When a worn frame lifts its wearer's arms, it tries to tip off his back. A strap round each side of the ribs holds it, and needs a fixed point on the frame's crossbar.

- Crossbar: flat front face, 26 mm high, ending 131 mm from the middle of the back. Two M5 screws are available on its middle line, at 112 and 124 mm. Nearer the middle of the back, a clamp screw slides along the same line, up to 101 mm out. Its head, 9.5 mm across, stands on the front face and needs its way kept free.
- Strap: 38 mm webbing, 1.2 thick, looped and sewn. Its middle lies 34 mm above the crossbar's middle line, about 105 mm out.
- Pull: 320 N, outward and forward. Take all of it as forward, away from the crossbar's face, which is the worst case.
- The strap moves a little with every lift and mustn't fray.
- One shape should serve left and right; 40 a year.

The pull acts above the screws and forward, so it bends the part out of its own plane. Thickness counts most, and I cut the anchor by laser from 6 mm 6061.

It is a foot on the crossbar with an upright frame over it. The foot starts 106 mm out, and the clamp screw's head comes to 101 + 9.5 / 2 = 105.75 mm. The play in the anchor's 5.5 mm holes could use up that gap, so the anchor is pushed outward while its screws are tightened. The frame's inner part stays 6 mm above the middle line, and the head reaches only 4.75. The frame's slot is 41 × 6 mm, which takes the webbing with 3 mm to spare, and the strap is sewn round the outer bar. Both bars are 8 wide. The inner one is joined to the foot only by a narrow strip and helps little, so I count the outer one alone: at its root, 320 N × 20.5 mm = 6.6 N m on 8 × 6² / 6 = 48 mm³, about 137 MPa. Across the screw holes the foot has 25 - 2 × 5.5 = 14 mm left, and 320 N × 34 mm = 10.9 N m on 14 × 6² / 6 = 84 mm³ makes 130 MPa. 6061-T6 yields at about 240 MPa, so a jerk may reach 1.7 times the pull.

The screw holes are plain and go right through, so the same piece turned over fits the other side. The laser leaves sharp edges, which would saw through webbing, so the anchor is tumbled before it is anodised.

The model, in FreeCAD:

```python
"""Strap anchor."""

import math
import FreeCAD as App
import Part
from FreeCAD import Vector

CLEARANCE = {2.5: 2.9, 3: 3.4, 4: 4.5, 5: 5.5, 6: 6.6}
STRAP_BAR = 8
YOKE_Z = 1244
YOKE_H = 26
ANCHOR_T, ANCHOR_SCREWS, ANCHOR_BAR, ANCHOR_SLOT = 6, (112, 124), 106, 6  # from the middle of the back
SIDE_STRAP_W = 38
SIDE_STRAP_Z = (1356, 1278)


def outline(*corners):
    """A face through corners (x, y, size); size is the corner's radius."""
    points, edges, arcs = [Vector(x, y, 0) for x, y, size in corners], [], []
    for k, (x, y, size) in enumerate(corners):
        here = points[k]
        back = (points[k - 1] - here).normalize()
        on = (points[(k + 1) % len(points)] - here).normalize()
        half = back.getAngle(on) / 2
        cut = size / math.tan(half)
        middle = here + (back + on).normalize() * (size / math.sin(half) - size)
        arcs.append((here + back * cut, middle, here + on * cut))
    for a, b in zip(arcs, arcs[1:] + arcs[:1]):
        edges.append(Part.Arc(*a).toShape())
        edges.append(Part.LineSegment(a[2], b[0]).toShape())
    return Part.Face(Part.Wire(edges))


def strap_anchor_blank():
    """Its x runs outward from the middle of the back, and its y up from the crossbar's middle line; it serves the other side when turned over."""
    (near, far), middle, slot = ANCHOR_SCREWS, SIDE_STRAP_Z[1] - YOKE_Z, SIDE_STRAP_W + 3
    inner, outer, top, foot = ANCHOR_BAR - ANCHOR_SLOT - STRAP_BAR, ANCHOR_BAR + STRAP_BAR, middle + slot / 2 + STRAP_BAR, YOKE_H / 2 - 1
    blank = outline((near - 6, -foot, 3), (far + 7, -foot, 3), (far + 7, foot, 3), (outer, foot, 2), (outer, top, 5), (inner, top, 5), (inner, 6, 5), (near - 6, 6, 1))
    left, right, low, high = ANCHOR_BAR - ANCHOR_SLOT, ANCHOR_BAR, middle - slot / 2, middle + slot / 2
    opening = outline((left, low, 1.4), (right, low, 1.4), (right, high, 1.4), (left, high, 1.4))
    height = Vector(0, 0, ANCHOR_T)
    return blank.extrude(height).cut(opening.extrude(height))


def make_strap_anchor():
    anchor = strap_anchor_blank()
    for x in ANCHOR_SCREWS:
        anchor = anchor.cut(Part.makeCylinder(CLEARANCE[5] / 2, ANCHOR_T + 2, Vector(x, 0, -1)))
    return anchor


result = make_strap_anchor()
Part.show(result)
```
